- Job: the rearmost spar of an unmanned aircraft's outer wing. It joins the skins ahead of the aileron, and backs the aileron's hinge.
- Datum: y outward from the wing's root face, z from the chord plane; the spar stands 106 mm ahead of the trailing edge.
- Room between the skins: z = -3.9 to 25.4 as far as y = 1,107, where a lining ends. From y = 1,110 the bare skins leave -5.6 to 27.1, narrowing in a curve to -5.7 to 21.4 at y = 2,045.
- A 4 mm root rib ends at y = 4. Ribs 1.5 mm thick cross at y = 175, 410, 640 and 875, and a 6 mm one at 1,110, slotted from below up to z = 14.1. Further out, ribs end just ahead of its front face and aren't fixed to it.
- The aileron's hinge is braced against its rear face from y = 1,115 to 2,043. A stalled servo pulls with 83 N.
- The skins have a seam at y = 1,110, which the spar must bridge.
- 20 a year.

The skins part at y = 1,110, just where the aileron begins, so I run this spar through in one piece, 2,041 mm long. A joint there would need a splice beside the thickest rib.

It is laser cut from 1.5 mm aircraft plywood. Inboard it is about 29 mm tall. At y = 1,110 each edge steps out by about 1.7 mm, because the lining ends there and the spar has to reach the bare skin. From there both edges follow the tip's curve, down to 27 mm at the end.

Five slots from z = 14 upward take the crossing ribs in half-laps, and leave nearly 18 mm of wood below. Outboard there are no slots, since those ribs stop at its front face. The hinge's brace thus finds an unbroken web along the whole aileron. The spar has no lightening holes.

CAD program (CadQuery, mm):

```python
"""Rear spar."""

import math
import cadquery as cq

UP, DOWN = 1, -1
SKIN = 0.4
LINER = 1.5
BOND = 0.15                     # glue line
SEAM = 0.1                      # glue line in slots and at butt joints
BARE, LINED = SKIN + BOND, SKIN + LINER + 2 * BOND      # from a wing's surface to its ribs and spars
EDGE = 0.8                      # half the trailing edge's thickness
THIN_PLY, PLY, THICK_PLY = 1.5, 3, 4    # aircraft plywood
CHORD = 370
CAMBER, THICKNESS = 0.04, 0.15  # NACA 4415
MID_SPAN = 1110
TIP_SPAN = 1055
REAR_SPAR_X = 106
SPAR_Z = 14
MID_RIBS = (175, 410, 640, 875)
AILERON_END = 2045


def steps(a, b, count):
    return [a + (b - a) * k / count for k in range(count + 1)]


def foil_z(chord, u, side):
    half = 5 * THICKNESS * (0.2969 * u ** 0.5 - 0.126 * u - 0.3516 * u ** 2 + 0.2843 * u ** 3 - 0.1036 * u ** 4)
    mean = CAMBER * (1 - ((u - 0.4) / (0.4 if u < 0.4 else 0.6)) ** 2)
    return chord * (mean + side * half) + side * EDGE * u


def foil_slope(chord, x, side):
    u = 1 - x / chord
    return math.atan2(foil_z(chord, u, side) - foil_z(chord, u + 1e-9, side), 1e-9 * chord)


def height(chord, x, side, inset=BARE):
    """z of the upper or lower surface, or of a surface inset from it."""
    return foil_z(chord, 1 - x / chord, side) - side * inset / math.cos(foil_slope(chord, x, side))


def tip_chord(y):
    """The chord at a station of the outer wing: the leading edge curves back to a straight trailing edge."""
    out = max(y - MID_SPAN, 0) / (TIP_SPAN + 4)
    return CHORD * (1 - out * out) ** 0.41


SPAR_START = THICK_PLY + SEAM
MID_SLOTS = [*((y, THIN_PLY) for y in MID_RIBS), (MID_SPAN, 2 * PLY)]


def edge(y, side, under=BARE):
    chord = tip_chord(y + SKIN)
    return y, side * min(side * height(chord, REAR_SPAR_X + k * THIN_PLY / 2, side, under) for k in (1, -1))


stations = steps(MID_SPAN, AILERON_END, 10)
upper = [edge(y, UP) for y in stations]
lower = [edge(y, DOWN) for y in reversed(stations)]

result = (
    cq.Workplane("YZ")
    .moveTo(*edge(SPAR_START, UP, LINED))
    .lineTo(*edge(MID_SPAN, UP, LINED))
    .lineTo(*upper[0])
    .spline(upper[1:], includeCurrent=True)
    .lineTo(*lower[0])
    .spline(lower[1:], includeCurrent=True)
    .lineTo(*edge(MID_SPAN, DOWN, LINED))
    .lineTo(*edge(SPAR_START, DOWN, LINED))
    .close()
    .extrude(THIN_PLY / 2, both=True)
)

for y, thick in MID_SLOTS:
    slot = cq.Workplane("XY", origin=(0, y, SPAR_Z)).box(
        2 * THIN_PLY, thick + 2 * SEAM, 50, centered=(True, True, False)
    )
    result = result.cut(slot)
```
